- Rear half of the housing of a four-lens aerial camera, by which the camera hangs from a drone.
- Datum: centre of the front face; z to the rear, x along lobe 1.
- Front half: joint at z = 62; three lobes 120° apart, each 99 wide, reaching 111 from the centre. On each lobe two 2.9 tapping screws arrive from the front, 92 out and 35 to either side.
- Drone: three M4 pillars against z = 115, on the lobes' centre lines, 68 out.
- Lens carrier: M3 standoffs ending at z = 111.8, 85 out on each lobe.
- Circuit board: 2.9 tapping screws at (±33, ±23), seat at z = 105.
- Data unit: 50 × 26 × 14, three M3 threads 16 apart along the middle of a 50 × 26 face. Its USB-C socket, in a 50 × 14 side, 17 from the middle and 10.5 from the threaded face, must be reachable from outside.
- Cable socket: M7, on a side wall.
- Load: 26 N in a hard landing. Outdoors. 120 a year.

The data unit's pod, the vent's raised pad and the cable socket's hole face sideways. A mould would need slides for them, so at 120 a year the part is printed in PA12 and painted.

- The walls are 2 mm. At the M4 pillars they grow to bosses 14 mm across and 4 mm thick, since the whole camera hangs there: about 9 N each.
- Columns behind the joint have 2.3 mm pilot holes, 12 mm deep, for the six tapping screws.
- Four bosses hold the board at z = 105. Three low pads meet the lens carrier's standoffs, whose screws enter from behind.
- The data unit sits in a pod on lobe 1, 58 mm wide and 32 mm deep. A slot in its front wall lets a USB plug in.
- The cable socket has a 7.4 mm hole in one flank of lobe 2. The other flank has a raised pad with a 20 × 7 mm vent.
- Left open, the vent and the pod's 20 × 7 mm slot would let rain and dust reach the electronics. So a self-adhesive breathable membrane, 36 × 22 mm, is stuck on the vent's pad after painting, and the slot is filled by a rubber plug that is pulled only to read out data. Behind the slot's 2 mm wall only 0.4 mm is free, too little for a lip, so the plug has a hollow nose that grips in the USB-C socket, as a dust plug's does.

The model, in build123d:

```python
"""Head back."""

from functools import cache
from math import cos, hypot, radians, sin, tan
from build123d import *

ON_FLOOR = (Align.CENTER, Align.CENTER, Align.MIN)
HANGING = (Align.CENTER, Align.CENTER, Align.MAX)
SIDES = (1, -1)
CLEAR = {3: 3.4, 4: 4.5}
PILOT = 2.3  # for 2.9 tapping screws
SWITCH_HOLE = 7.2
PILLAR_R = 68
SHELL_WALL = 2
LENS_BACK = 4
CORE = (40, 40, 22)
LENS_L = 30
CARRIER_T = 2
TRIGGER_HOLES = [(s * 33, t * 23) for s in SIDES for t in SIDES]
DATA_HUB = (50, 26, 14)
DATA_SCREWS = (-16, 0, 16)
DATA_PLAY = 0.4
HEAD_TILT, HEAD_HEX, HEAD_NOSE, HEAD_LOBE, HEAD_TIP = 35, (48, 56), (54, -14), (37, 50), (33, 112, -55)
HEAD_SEAM = -62
HEAD_DEPTH = -115
HEAD_LENS_R = 81
HEAD_SCREWS = [(s * 35, 92) for s in SIDES]
HEAD_DISH = dict(flaps=3, tilt=HEAD_TILT, flat=31, rise=28.5, post=85)
HEAD_POST, HEAD_BOSS, PILLAR_BOSS, JACK_AT = 15, 8, (14, 4), (52, 92)
FLANK_LEAN, HEAD_PAD, HEAD_PAD_AT, HEAD_VENT = 0.08, (40, 26, 3), (56, 88), (20, 7)
HEAD_POD, HEAD_POD_AT, POD_SLOT = (23, 58, 32), (105, 0, 68), (7, 20, 3)
LOBES = (0, 120, 240)


def turned(x, y, angle):
    c, s = cos(radians(angle)), sin(radians(angle))
    return x * c - y * s, x * s + y * c


def faceted(facets, inset=0):
    """The convex solid behind facets (point, outward normal), each moved in by inset."""
    with BuildPart() as body:
        Box(600, 600, 600)
        for point, normal in facets:
            way = Vector(normal).normalized()
            split(bisect_by=Plane(Vector(point) - way * inset, z_dir=way), keep=Keep.BOTTOM)
    return body.part


FLIP = Rot(180, 0, 0)


def pillars(turn=0):
    return [turned(PILLAR_R, 0, turn + a) for a in LOBES]


def dish_posts(dish):
    return [turned(dish["post"], 0, 360 / dish["flaps"] * k) for k in range(dish["flaps"])]


def core_seats(lenses):
    return [place * Pos(0, 0, LENS_BACK + LENS_L + CORE[2]) for place in lenses]


def dish_height(seat, dish):
    """The height of a carrier's middle, from the seat of an oblique core on its flap."""
    return seat.position.Z - (hypot(seat.position.X, seat.position.Y) - dish["flat"]) * tan(radians(dish["tilt"]))


def lobe_facets():
    """Facets of one lobe, for a head whose front lies on z = 0."""
    s, c = sin(radians(HEAD_TILT)), cos(radians(HEAD_TILT))
    nose, (face, side), (corner, tip, deep) = (HEAD_NOSE[0], 0, -HEAD_NOSE[1]), HEAD_LOBE, HEAD_TIP
    facets = [(nose, (s, 0, -c)), ((0, 0, -HEAD_NOSE[1] - 2), (0, 0, -1)), ((tip, 0, -deep), (1, 0, 0.1)), ((-10, 0, 0), (-1, 0, 0)), ((0, 0, -HEAD_DEPTH), (0, 0, 1))]
    for t in SIDES:
        facets += [((0, t * side, -deep), (0, t, FLANK_LEAN)), ((tip, t * corner, -deep), (0.62, t * 0.78, 0.125)), ((nose[0], t * face, nose[2]), (s, t, -c))]
    return facets


def on_flank(side, x, depth):
    """A place on a flank of the second lobe, with z pointing outward."""
    y = side * (HEAD_LOBE[1] - FLANK_LEAN * (depth + HEAD_TIP[2]))
    return Rot(0, 0, LOBES[1]) * Location(Plane((x, y, depth), x_dir=(1, 0, 0), z_dir=(0, side, FLANK_LEAN)))


def head_body(inset):
    boss = [((0, 0, 0), (0, 0, -1)), ((0, 0, -HEAD_SEAM - 10), (0, 0, 1))]
    for a in range(0, 360, 60):
        boss += [((*turned(HEAD_HEX[0], 0, a), 0), (*turned(1, 0, a), -0.7)), ((*turned(HEAD_HEX[1], 0, a), 0), (*turned(1, 0, a), 0))]
    with BuildPart() as body:
        add(faceted(boss, inset))
        with PolarLocations(0, len(LOBES)):
            add(faceted(lobe_facets(), inset))
    return body.part


def head_lenses():
    depth = -HEAD_NOSE[1] + (HEAD_LENS_R - HEAD_NOSE[0]) * tan(radians(HEAD_TILT))
    return [Rot(0, 0, a) * Pos(HEAD_LENS_R, 0, depth) * Rot(0, -HEAD_TILT, 0) for a in LOBES]


HEAD_SEATS = core_seats(head_lenses())
HEAD_CARRIER_Z = dish_height(HEAD_SEATS[0], HEAD_DISH)
HEAD_FIXINGS = [turned(r, t, a) for a in LOBES for t, r in HEAD_SCREWS]
HEAD_POST_Z = HEAD_CARRIER_Z + HEAD_DISH["rise"] + CARRIER_T
HEAD_BOARD_Z = -HEAD_DEPTH - SHELL_WALL - HEAD_BOSS
POD_ROOF = Location(Plane((HEAD_POD_AT[0] + HEAD_POD[0], 0, HEAD_POD_AT[2] + SHELL_WALL + DATA_PLAY + DATA_HUB[1] / 2), x_dir=(0, -1, 0), z_dir=(1, 0, 0)))


@cache
def head_skin():
    """The hollow head with a column at each screw, before it is split at the seam."""
    with BuildPart() as room:
        add(head_body(SHELL_WALL))
        with Locations(*HEAD_FIXINGS):
            Cylinder(5.5, -HEAD_DEPTH, align=ON_FLOOR, mode=Mode.SUBTRACT)
    with BuildPart() as skin:
        add(head_body(0))
        add(room.part, mode=Mode.SUBTRACT)
    return skin.part


with BuildPart() as back:
    add(head_skin())
    split(bisect_by=Plane.XY.offset(-HEAD_SEAM), keep=Keep.TOP)
    with Locations(*[Pos(x, y, -HEAD_SEAM) * FLIP for x, y in HEAD_FIXINGS]):
        Hole(PILOT / 2, 12)
    with Locations(*[(x, y, HEAD_BOARD_Z) for x, y in TRIGGER_HOLES]):
        Cylinder(3.6, HEAD_BOSS + 1, align=ON_FLOOR)
        Cylinder(PILOT / 2, HEAD_BOSS + 0.7, align=ON_FLOOR, mode=Mode.SUBTRACT)
    with Locations(*[(x, y, HEAD_POST_Z + HEAD_POST) for x, y in dish_posts(HEAD_DISH)]):
        Cylinder(5, -HEAD_DEPTH - HEAD_POST_Z - HEAD_POST, align=ON_FLOOR)
        Cylinder(CLEAR[3] / 2, -HEAD_DEPTH, align=ON_FLOOR, mode=Mode.SUBTRACT)
    with Locations(*[(x, y, -HEAD_DEPTH) for x, y in pillars()]):
        Cylinder(PILLAR_BOSS[0] / 2, PILLAR_BOSS[1], align=HANGING)
        Hole(CLEAR[4] / 2, PILLAR_BOSS[1])
    with Locations(on_flank(1, *JACK_AT)):
        Cylinder(SWITCH_HOLE / 2 + 0.1, 4 * SHELL_WALL, mode=Mode.SUBTRACT)
    # A raised pad on the second lobe has a vent, and carries the membrane that covers it
    with BuildSketch(Plane(on_flank(-1, *HEAD_PAD_AT)).offset(-SHELL_WALL / 2)):
        RectangleRounded(*HEAD_PAD[:2], 3)
    extrude(amount=HEAD_PAD[2] + SHELL_WALL / 2)
    with BuildSketch(Plane(on_flank(-1, *HEAD_PAD_AT))):
        SlotOverall(*HEAD_VENT)
    extrude(amount=HEAD_PAD[2], both=True, mode=Mode.SUBTRACT)
    # A pod on the first lobe holds the data hub, whose socket lies behind the slot in its front; a rubber plug fills the slot
    on_lobe, (high, wide, deep) = (Align.MIN, Align.CENTER, Align.MIN), HEAD_POD
    with Locations(HEAD_POD_AT):
        Box(*HEAD_POD, align=on_lobe)
        with Locations((-SHELL_WALL, 0, SHELL_WALL)):
            Box(high, wide - 2 * SHELL_WALL, deep - 2 * SHELL_WALL, align=on_lobe, mode=Mode.SUBTRACT)
        with Locations((POD_SLOT[0], SHELL_WALL + (POD_SLOT[1] - wide) / 2, 0)):
            Box(*POD_SLOT, align=on_lobe, mode=Mode.SUBTRACT)
    with Locations(*[POD_ROOF * Pos(x, 0) for x in DATA_SCREWS]):
        Hole(CLEAR[3] / 2, SHELL_WALL)

result = back.part
```
